Our kiosk's service doors need something to shut against, so that the lock isn't what stops them. Each door is a folded sheet pan. At the lock side its folded edge, 1.5 mm thick, ends 24 mm behind the door's outer face and runs 3 mm from the flat side of a steel jamb. The jamb's side carries on to 41.5 mm behind the door's outer face.

The stop sits on the jamb and meets that edge when the door is flush. Plan for 500 N when someone slams the door or leans on it. The small doors get one each, and the two tall rear doors three each: nine a kiosk, 900 a year. The kiosk stands indoors and gets rough handling.

The stop has to bridge a 3 mm gap and still catch a 1.5 mm edge, so it must stand at least 4.5 mm out from the jamb. Square bar of 10 mm does that with 5.5 mm to spare for a door that hangs a little off, and it fits in the 17.5 mm of jamb behind the door's edge.

I saw it 60 mm long from S235. That spreads 500 N along the thin door edge at 500 / (60 × 1.5) = 5.6 MPa, so the edge isn't dented. Fillet welds with a 2 mm throat run along the long side away from the door and across both ends, 80 mm in all, and carry the same force at 500 / (80 × 2) = 3.1 MPa. The force acts 3.75 mm out from the jamb, which adds about 15 MPa at most, still little for S235. The long side that meets the door stays bare: a bead there would reach 2.8 mm out from the jamb, and a door that hangs a little off would land on it.

There are no holes, bends or handed versions: one cut piece serves every door. A screwed, adjustable stop would allow fine setting, but it can also work loose in transport. Here the position is set once, in the welding jig, and the bar is coated with the frame.

The part in FreeCAD (millimetres):

```python
"""Door stop."""

import FreeCAD as App
import Part
from FreeCAD import Vector

STOP_BAR = 10
STOP_L = 60


def make_door_stop():
    return Part.makeBox(STOP_BAR, STOP_BAR, STOP_L, Vector(-STOP_BAR / 2, -STOP_BAR / 2, 0))


result = make_door_stop()
Part.show(result)
```
